A wall lamp hangs on a hidden bar, which one person screws to the wall first. Heights are from the wall, other positions from the bar's centre.

- Two 8-32 pan-head screws, put in from behind, serve as studs 46.5 mm above and below centre. Their heads are 8 mm across and 3 mm high.
- The lamp's backplate has a 10 mm boss round each stud, which must rest on the bar 6.5 mm from the wall. The hole in the boss is 6.8 mm at its mouth.
- Two 4.2 mm wall screws with 8 mm heads hold the bar.
- Each stud is pulled away from the wall with up to 71 N.
- Room behind the backplate: 185 mm high and 80 mm wide. Apart from the studs, nothing may stand more than 9 mm off the wall, because wires pass there.
- Indoor wall, possibly damp plaster.
- 20,000 a year.

A flat strip would leave no room for the stud heads, so the middle of the bar is raised. It is 2 mm galvanised DX51D from a progressive die, 160 × 25 mm, with 45 degree ramps. The 4.5 mm gap behind the middle clears the 3 mm heads, and the front comes to the 6.5 mm that the bosses need.

Two millimetres holds only two and a half turns of an 8-32 thread. The stud holes are therefore drawn into collars 1.2 mm high, which gives four turns. At 6.2 mm across they fit inside the bosses.

The wall screws sit 70 mm from centre, 23.5 mm beyond the studs. If the feet could tilt freely, 71 N would bend the bar with 1.7 N m. Beside the 10 mm central hole, 15 mm of width is left, which gives 167 MPa. Feet held flat by their screws bring this down.

The model, in FreeCAD:

```python
"""Mounting bar."""

import math

import FreeCAD as App
import Part
from FreeCAD import Vector

STUD = (4.17, 0.794)  # 8-32 stud thread: major diameter, pitch
STUD_Y = 46.5
BAR_L, BAR_W, BAR_T, BAR_CORNER_R = 160, 25, 2, 3
BAR_TOP, BAR_RISE, BAR_RAMP, BAR_BEND_R = 57, 4.5, 45, 2
BAR_COLLAR_H, BAR_HOLE, SCREW_Y, SCREW_HOLE = 1.2, 10, 70, 4.8
BAR_H = BAR_RISE + BAR_T


def tan(degrees):
    return math.tan(math.radians(degrees))


def edges_along(shape, axis):
    return [
        e for e in shape.Edges
        if isinstance(e.Curve, Part.Line) and abs(e.Curve.Direction.dot(axis)) > 0.999
    ]


def bends(shape):
    return [
        e for e in edges_along(shape, Vector(1, 0, 0))
        if abs(e.CenterOfMass.y) < SCREW_Y
    ]


def is_outside(edge):
    z = edge.CenterOfMass.z
    return z < 0.001 or z > BAR_H - 0.001


foot = BAR_TOP + BAR_RISE / tan(BAR_RAMP)
miter = BAR_T / 2 * tan(BAR_RAMP / 2)
upper = [
    (-BAR_L / 2, BAR_T), (-foot - miter, BAR_T), (-BAR_TOP - miter, BAR_H),
    (BAR_TOP + miter, BAR_H), (foot + miter, BAR_T), (BAR_L / 2, BAR_T),
]
lower = [
    (BAR_L / 2, 0), (foot - miter, 0), (BAR_TOP - miter, BAR_RISE),
    (-BAR_TOP + miter, BAR_RISE), (-foot + miter, 0), (-BAR_L / 2, 0),
]

points = [Vector(-BAR_W / 2, y, z) for y, z in upper + lower]
profile = Part.Face(Part.makePolygon(points + points[:1]))
bar = profile.extrude(Vector(BAR_W, 0, 0))

# inside, then outside of the bends
bar = bar.makeFillet(BAR_BEND_R, [e for e in bends(bar) if not is_outside(e)])
bar = bar.makeFillet(BAR_BEND_R + BAR_T, [e for e in bends(bar) if is_outside(e)])
bar = bar.makeFillet(BAR_CORNER_R, edges_along(bar, Vector(0, 0, 1)))

# drawn and tapped collars
collars = [
    Part.makeCylinder((STUD[0] + BAR_T) / 2, BAR_COLLAR_H, Vector(0, y, BAR_H))
    for y in (-STUD_Y, STUD_Y)
]
holes = [
    Part.makeCylinder(diameter / 2, BAR_H + BAR_COLLAR_H + 2, Vector(0, y, -1))
    for diameter, y in [
        (STUD[0], -STUD_Y), (STUD[0], STUD_Y),
        (SCREW_HOLE, -SCREW_Y), (SCREW_HOLE, SCREW_Y),
        (BAR_HOLE, 0),
    ]
]

result = bar.fuse(collars).cut(holes)
Part.show(result)
```
